A field rover's spine ends in an upright cross plate, on which a long camera arm hangs. Positions are in mm, across from the centre plane and up from the ground.

- Six aluminium spine tubes, 32 mm in diameter, end in it at (±144, 671), (±144, 946) and (±48, 946).
- The arm's root plate, 340 wide and from 645 to 972 high, lies on its front. Six M10 screws come from the front at ±132, at heights 712, 810 and 908, and reach 10 mm past the root plate. Nobody can hold a nut behind.
- A belly pan, 340 wide inside with 26 mm corners, closes round its lower edge.
- Just behind stand batteries 254 wide, on a tray whose floor lies from 695 to 698. Neither may slide forward.
- The arm bends the joint with about 1,100 N m over bumps.
- Outdoor use; two a year.

The plate has to join aluminium tubes and hold screws without nuts, so I weld it from 6061 and tap it. It is laser-cut, then drilled and tapped in a jig.

At 1,100 N m the outer screw rows, 196 mm apart, pull 1,100 / 0.196 = 5.6 kN, or 2.8 kN a screw. A 10 mm plate gives each M10 its full 10 mm of thread.

The outline follows the root plate, with 26 mm corners that fit the pan. The tube holes are 32.4 mm, so the tubes slide through for welding.

A window 224 by 223 mm takes out about 1.3 kg. It is narrower than the batteries, and its sill at 701 stands 3 mm above the tray's floor, so both stay behind it. The M10 holes keep 15 mm of metal to the window.

CAD program (CadQuery, mm):

```python
"""Bulkhead, drawn lying flat: X across the robot from its centre plane, Y up from the ground, Z to the rear from the middle of the plate's thickness."""

import cadquery as cq

FRAME_T = 10
RING_HALF = 170
RING_Z = (645, 972)
RING_R = 26
HOLD_Z = (695, 924)
SPINE_D = 32
SPINE_Y = 144
SPINE_INNER_Y = 48
SPINE_Z = (671, 946)
SPINE_TUBES = [(s * SPINE_Y, z) for s in (-1, 1) for z in SPINE_Z] + [(s * SPINE_INNER_Y, SPINE_Z[1]) for s in (-1, 1)]
TUBE_PLAY = 0.4
ARM_BOLTS = [(s * 132, z) for s in (-1, 1) for z in (712, 810, 908)]
ROOT_WINDOW_HALF = 112


def oblong(half, ys, radius):
    """A plate of the frame's thickness, half to each side of the centre plane, with rounded corners."""
    return (
        cq.Workplane("XY", origin=(0, (ys[0] + ys[1]) / 2, 0))
        .box(2 * half, ys[1] - ys[0], FRAME_T)
        .edges("|Z")
        .fillet(radius)
    )


result = (
    oblong(RING_HALF, RING_Z, RING_R)
    .cut(oblong(ROOT_WINDOW_HALF, (HOLD_Z[0] + 6, HOLD_Z[1]), 10))
    .copyWorkplane(cq.Workplane("XY", origin=(0, 0, FRAME_T / 2)))
    .pushPoints(SPINE_TUBES)
    .hole(SPINE_D + TUBE_PLAY)
    .copyWorkplane(cq.Workplane("XY", origin=(0, 0, FRAME_T / 2)))
    .pushPoints(ARM_BOLTS)
    .hole(10)
)
```
